- Lines the hand opening in the side of a 20.5 kg trolley that two people lift, one on each side.
- Datum: centre of the opening, on the side wall's inner face. The opening is 208 mm long and 32 mm high.
- Cross walls stand at 107 mm to each side of the centre; the part may be joined to them and to the side wall.
- Cables run upright from 44 mm inward.
- Gloved fingers pull up with 100 N a side; count 200 N for a jerk.
- Warm air and the buzzer's sound from the electronics bay must get out here, but things dropped into the opening must not get in.
- On one side an aerial with a 27 mm foot lies along the opening, its axis 14.5 mm inward and at mid-height. It stands on the rear cross wall and is 185 mm long, most of it a 2 mm whip. The wall has its 8.3 mm hole on both sides.
- On the aerial's side a radio, 30 mm long and 12 mm deep, sits on the side wall above the middle of the opening, from 19 mm above the centre.
- Two per vehicle, 600 a year.

A folded channel gives the hand a smooth pocket and ties the two cross walls together. It is laser-cut from 1.5 mm DC01, folded with 1 mm inside radii, and welded and coated with the body.

Inside it is 32 mm high, level with the opening, so fingers meet no step. It is 32 mm deep outside. That takes the fingers on both sides and the aerial's foot on one, and leaves 12 mm to the cables. The 185 mm aerial gives a gloved hand no proper hold: its whip runs through the grip with only 15 mm above, and just 26 mm of the opening is free past its tip. The aerial's designer is therefore asked for a stub of at most 60 mm, with the same foot and for the same hole, which leaves 151 mm for the hand. At 213.7 mm long the channel fills the space between the cross walls with 0.15 mm at each end for fitting.

The air leaves through 19 slots of 20 × 4 mm in the roof, about 1,450 mm² in all. On the aerial's side the radio, 1.5 mm above the roof, covers about 80 mm² of that. In the roof, they let nothing fall from the pocket into the electronics. On the side without the aerial, the spare 8.3 mm hole in the rear cross wall would open the pocket to the battery's space. That wall's designer is therefore asked for a flanged push-in plug to suit this hole in 2 mm sheet, fitted after coating. The 10 mm pitch leaves 6 mm ribs between the slots. The shape is symmetric end to end, so one part serves both sides.

The part in CadQuery (millimetres):

```python
"""Grip channel. Runs from bulkhead to bulkhead behind the side wall's slot; it opens to +x."""

import cadquery as cq

WALL, PLATE = 1.5, 2  # sheet of the skin, and of the inner frame
BEND_R = 1  # inside radius of the skin's folds
WELD_GAP = 0.15  # between each end of the channel and its bulkhead
GRIP_H = 32
GRIP_DEPTH = 32
GRIP_VENT, GRIP_VENT_IN, GRIP_VENTS = (20, 4), 15, 19  # warm air and the buzzer's sound leave through the grips' roofs
BULKHEAD_Y = 108
BAY_Y = BULKHEAD_Y - PLATE / 2
VENT_PITCH = 10

back, half = -GRIP_DEPTH, GRIP_H / 2 + WALL
length = 2 * (BAY_Y - WELD_GAP)

inside = (
    cq.Workplane("XY", origin=(back + WALL, 0, 0))
    .box(GRIP_DEPTH - WALL, length, GRIP_H, centered=(False, True, True))
    .edges("|Y and <X")
    .fillet(BEND_R)
)
vents = (
    cq.Workplane("XY", origin=(-GRIP_VENT_IN, 0, half))
    .rarray(1, VENT_PITCH, 1, GRIP_VENTS)
    .slot2D(*GRIP_VENT)
    .extrude(-WALL)
)
channel = (
    cq.Workplane("XY", origin=(back, 0, 0))
    .box(GRIP_DEPTH, length, 2 * half, centered=(False, True, True))
    .edges("|Y and <X")
    .fillet(BEND_R + WALL)
    .cut(inside)
    .cut(vents)
)

result = channel
```
